This gear sits on the motor that turns a robot's waist. Datum is the motor's mounting face; everything hangs below it. The shaft is 19 mm across and ends 55 mm down, with 0.5 mm chamfered off its edge. It has a key 6 mm wide, 2.5 mm proud, and an M6 thread 18 mm deep in its end. The mating gear has 82 teeth, module 2, 20° pressure angle, and 108 mm between centres. Its teeth lie from 67 to 81 mm down, so yours hang beyond the shaft. Peak torque is 16 Nm in both directions, with constant starts and stops at up to 3,250 rpm, in grease. The room is 62 mm across and ends 83.5 mm down. Play in the fit would show at the robot's hand. Yearly need: 1,000.

Centre distance and module leave 108 − 82 = 26 teeth. They are 15 mm wide, 0.5 mm more than the mating gear at each end.

The hard part is the overhang. The mesh pushes with 16/0.026/cos 20° = 655 N, 19 mm beyond the shaft's end, and so rocks the gear with 12.4 Nm. A sliding fit with a set screw would work loose. I make the bore blind and draw its floor against the shaft's end with an M6 bolt from below. At 13 kN on an 18 mm face, the joint opens only at 13 × 18/8 = 29 Nm. The floor also sets the gear's height.

The 38 mm hub grips 25 mm of shaft, and the key carries the torque. A groove 26 mm across and 4 mm wide at the bottom of the bore gives the keyway's slotting tool and the grinding wheel somewhere to run out. The bolt's head is sunk 6 mm.

The steel is 42CrMo4, turned and hobbed, with induction-hardened teeth against the constant reversals. The bore is ground last.

The model, in CadQuery:

```python
"""Pinion. z = 0 is its lower end, 81.5 mm below the motor's mounting face; z points up, toward the motor."""

import math
import cadquery as cq

LEAD = 0.5  # lead-in chamfer
MOTOR_SHAFT, MOTOR_SHAFT_LONG = 19, 55
KEY_WIDE, KEY_PROUD = 6, 2.5  # DIN 6885
KEY_PLAY = 0.3
DRAW_BOLT_CLEAR = 6.6
DRAW_BOLT_SINK = (11, 6)
WAIST_INPUT_START = -24
WAIST_SEAT_Z = 240
MODULE = 2
PINION_TEETH = 26
BACKLASH = 0.1
WAIST_MOTOR_PAD_Z = 345
PINION_Z = WAIST_SEAT_Z - WAIST_INPUT_START - 0.5
PINION_SEAT = WAIST_MOTOR_PAD_Z - MOTOR_SHAFT_LONG - PINION_Z  # the floor of its bore is drawn against the end of the motor's shaft
PINION_RELIEF_D, PINION_RELIEF_WIDE = 26, 4  # the keyway and the ground bore run out into this groove
TIP_D, GEAR_WIDE = MODULE * (PINION_TEETH + 2), 15
HUB_D, HEIGHT = 38, 56


def polar(radius, angle):
    return radius * math.cos(math.radians(angle)), radius * math.sin(math.radians(angle))


def tooth_gaps(teeth, height):
    """The gaps of an involute spur gear with a pressure angle of 20 degrees; a tooth stands on +x."""
    pitch, pressure = MODULE * teeth / 2, math.radians(20)
    base, root, tip = pitch * math.cos(pressure), pitch - 1.25 * MODULE, pitch + 1.2 * MODULE

    def involute(a):
        return math.tan(a) - a

    def half_gap(r):
        return math.degrees(
            (math.pi * MODULE / 2 + BACKLASH) / (2 * pitch)
            - involute(pressure)
            + involute(math.acos(min(base / r, 1)))
        )

    low = max(base, root + 0.4)
    gaps = cq.Workplane("XY")
    for k in range(teeth):
        middle = (k + 0.5) * 360 / teeth
        flank = [polar(r, middle + half_gap(r)) for r in (low, pitch, tip)]
        other = [polar(r, middle - half_gap(r)) for r in (low, pitch, tip)]
        gaps = (
            gaps.moveTo(*flank[0])
            .threePointArc(flank[1], flank[2])
            .lineTo(*other[2])
            .threePointArc(other[1], other[0])
            .lineTo(*polar(root, middle - 0.8 * half_gap(low)))
            .lineTo(*polar(root, middle + 0.8 * half_gap(low)))
            .close()
        )
    return gaps.extrude(height)


tip_r, hub_r = TIP_D / 2, HUB_D / 2
bore_r, relief_r = MOTOR_SHAFT / 2, PINION_RELIEF_D / 2
relief_end = PINION_SEAT + PINION_RELIEF_WIDE

pinion = (
    cq.Workplane("XZ")
    .polyline([
        (0, 0),
        (tip_r - LEAD, 0),
        (tip_r, LEAD),
        (tip_r, GEAR_WIDE - LEAD),
        (tip_r - LEAD, GEAR_WIDE),
        (hub_r, GEAR_WIDE),
        (hub_r, HEIGHT - LEAD),
        (hub_r - LEAD, HEIGHT),
        (bore_r + LEAD, HEIGHT),
        (bore_r, HEIGHT - LEAD),
        (bore_r, relief_end + LEAD),
        (bore_r + LEAD, relief_end),
        (relief_r, relief_end),
        (relief_r, PINION_SEAT),
        (0, PINION_SEAT),
    ])
    .close()
    .revolve(360, (0, 0, 0), (0, 1, 0))
)

keyway = cq.Workplane("XY", origin=(0, 0, PINION_SEAT)).box(
    bore_r + KEY_PROUD + KEY_PLAY, KEY_WIDE, HEIGHT - PINION_SEAT, centered=(False, True, False)
)
pinion = pinion.cut(keyway)

pinion = pinion.faces("<Z").workplane(origin=(0, 0, 0)).cboreHole(DRAW_BOLT_CLEAR, *DRAW_BOLT_SINK)

result = pinion.cut(tooth_gaps(PINION_TEETH, GEAR_WIDE))
```
